The moving tube of a vacuum nozzle carries air, slides 2.5 mm and turns the pickup tip with the head. Take heights in mm from its foot, with the nozzle at rest.

- Body: a 3.2 H6 bore surrounds it from 0 to 18.2. The fit is the only seal, and it runs dry for four million strokes.
- Inward stop: a ledge 2.5 below the foot, with a 2.5 hole in it, against 100 N.
- Pin: a fixed round nose, 1.19 diameter, at 4.8, reaching in to 0.9 from the axis. It sets the rest position and takes the turning, but must not take the 100 N.
- Tip: a hardened spigot, 2.515 diameter and 3.2 long, pressed in until its shoulder lands at 22.7. A knock puts 30 N sideways 3.8 above that.

Keep at least 1.7 clear for air. Weekly wash at 60 °C. We need 5,000 a year.

Sealing by fit calls for a ground outside: 3.188 after coating, for 0.012 of play at the least. I start from drawn 17-4PH tube, already aged, because a quench would move such thin walls. Two microns of chromium nitride let it run dry.

The passage is 2.0; the pin's nose takes 0.1 of it and leaves 1.9. The slot goes through one wall only, 1.2 wide and 3.99 long. Its lower end rests on the pin, and at full stroke 0.3 is still free at the other end, so the foot takes the crash. Even then the slot starts 1.7 inside the bore and stays covered.

The socket is 2.5 and 3.7 deep, which leaves 0.5 below the spigot. There the wall stands alone: 30 × 7.5/1.85 = 122 MPa. The press stresses the tube more, to an estimated 735 MPa, and swells it, so the top 4 mm is relieved to 3.15 and can enter the bore freely.

The part in build123d (millimetres):

```python
"""Stem."""

from math import radians, tan
from build123d import *

PLAY = 0.012  # ground stem in its honed guide, bearing and gap seal; 0.025 at the most
SLOT_PLAY = 0.01  # pin's nose in the slot; 0.028 at the most
EDGE = 0.1  # broken edges
LEAD, LEAD_ANGLE = 0.3, 20  # lead-in of each fit
LEAD_DROP = LEAD * tan(radians(LEAD_ANGLE))
LENGTH = 31  # whole nozzle at rest, to the tip's rim; this, LEDGE_Z and PIN_Z count from the body's far end, 4.5 below the foot
STROKE = 2.5
PASSAGE_D = 2  # through the stem
GUIDE_D = 3.2
LEDGE_Z = 2
PIN_Z = 9.3
CUP_H = 2.3
COLLAR_T = 1
PILOT_H = 0.5
SOCKET_D, SOCKET_DEPTH = 2.5, 3.7  # in the stem
COLLAR_TOP = PILOT_H + COLLAR_T
TIP_H = COLLAR_TOP + CUP_H
TIP_Z = LENGTH - TIP_H
STEM_D = GUIDE_D - PLAY
STEM_Z = LEDGE_Z + STROKE
STEM_L = TIP_Z - STEM_Z
NECK_D, NECK_L = 3.15, 4  # clears the guide where the tip's spigot swells it
SLOT_W = 1.2  # through one wall; keys the stem and keeps it in
SLOT_SPARE = 0.3  # beyond the pin at full stroke
NOSE_D = SLOT_W - SLOT_PLAY
SLOT_L = NOSE_D + STROKE + SLOT_SPARE
SLOT_MID = PIN_Z + (STROKE + SLOT_SPARE) / 2 - STEM_Z


def corners(sketch, *points):
    """The vertices of a half section that lie at the given (radius, height) points."""
    return [sketch.vertices().sort_by_distance((*point, 0))[0] for point in points]


passage, socket, neck, stem = PASSAGE_D / 2, SOCKET_D / 2, NECK_D / 2, STEM_D / 2
floor, step = STEM_L - SOCKET_DEPTH, STEM_L - NECK_L
with BuildPart() as tube:
    with BuildSketch(Plane.XZ) as half:
        Polygon((passage, 0), (stem - LEAD_DROP, 0), (stem, LEAD), (stem, step - EDGE), (neck, step),
                (neck, STEM_L), (socket, STEM_L), (socket, floor), (passage, floor), align=None)
        chamfer(corners(half, (passage, 0), (socket, STEM_L)), EDGE)
    revolve(axis=Axis.Z)
    with BuildSketch(Plane.XZ), Locations((0, SLOT_MID)):
        SlotOverall(SLOT_L, SLOT_W, rotation=90)
    extrude(amount=STEM_D, mode=Mode.SUBTRACT)

result = tube.part
```
